Above a robot's advertising screen, a small depth camera looks out under a level steel plate. Design what holds it; it is seen by guests, right beside the screen's black border.

Origin on the plate's underside, straight above the middle of the camera's front face; y to the rear, z up.

- Camera: 56 wide, 16 deep, 18 high, 30 g. Lamp and lens in the front face, 10 to each side of its middle. Two M4 threads in its top, 40 apart, with the USB plug between them, 12 x 6 and 10 high.
- Lens at z = -3, looking 28 degrees below level. Nothing may stand in its view of 100 x 75 degrees.
- Plate: 1.2 thick, opening 65 x 27 centred at y = 6. M3 nuts on top at x = ±39, y = 9. Above it, the underside of a tray's floor at z = 26.
- Display's face at y = 32.
- The camera must come out from below without removing the display.

We build 200 robots a year, with one each.

The slant decides the form. A hood with a roof and two cheeks, all 3 mm thick, holds the camera at 28 degrees and rises through the plate's opening; at 63 mm wide it has 1 mm a side there. It is open at front and back, so nothing enters the view.

The camera hangs from the roof by two M4 screws, with a 20 x 10 mm slot between them for the plug. The cheeks leave it 0.5 mm a side. Two ears, 90 mm over their ends, lie under the plate and take M3 screws from below, so hood and camera come down together.

Laser-sintered PA12 suits 200 a year: a mould for this slanted pocket would have to be paid for by few pieces. Black powder matches the screen's border without paint.

CAD program (build123d, mm):

```python
"""Camera mount. A hood that holds the camera aslant in the brow plate, black before the screen's black border."""

from build123d import *

CLEAR = {3: 3.4, 4: 4.5, 5: 5.5, 6: 6.6}
CAMERA = (56, 16, 18)
CAMERA_SCREW_X = 20
CAMERA_PLUG_SLOT = (20, 10)
LENS_DROP = 3
LENS_TILT = 28
MOUNT_T, MOUNT_PLAY, MOUNT_FLANGE, MOUNT_Y, MOUNT_SCREW_X = 3, 0.5, (90, 20), 9, 39
HANGING = (Align.CENTER, Align.CENTER, Align.MAX)
CAMERA_SEAT = Pos(0, 0, -LENS_DROP) * Rot(LENS_TILT, 0, 0) * Pos(0, CAMERA[1] / 2, CAMERA[2] / 2)  # in its mount
MOUNT_SCREWS = [(MOUNT_SCREW_X, MOUNT_Y), (-MOUNT_SCREW_X, MOUNT_Y)]

width, depth, height = CAMERA[0] + 2 * MOUNT_PLAY, CAMERA[1], CAMERA[2]
with BuildPart() as part:
    with Locations(CAMERA_SEAT * Pos(0, 0, MOUNT_T)):
        Box(width + 2 * MOUNT_T, depth, height + MOUNT_T, align=HANGING)
    split(bisect_by=Plane.XY.offset(-MOUNT_T))
    with BuildSketch():
        with Locations((0, MOUNT_Y)):
            RectangleRounded(*MOUNT_FLANGE, 3)
        with Locations(*MOUNT_SCREWS):
            Circle(CLEAR[3] / 2, mode=Mode.SUBTRACT)
    extrude(amount=-MOUNT_T)
    with Locations(CAMERA_SEAT):
        Box(width, 3 * depth, 2 * height, align=HANGING, mode=Mode.SUBTRACT)
    with BuildSketch(Plane(CAMERA_SEAT)):
        SlotOverall(*CAMERA_PLUG_SLOT)
        with GridLocations(2 * CAMERA_SCREW_X, 0, 2, 1):
            Circle(CLEAR[4] / 2)
    extrude(amount=MOUNT_T, mode=Mode.SUBTRACT)

result = part.part
```
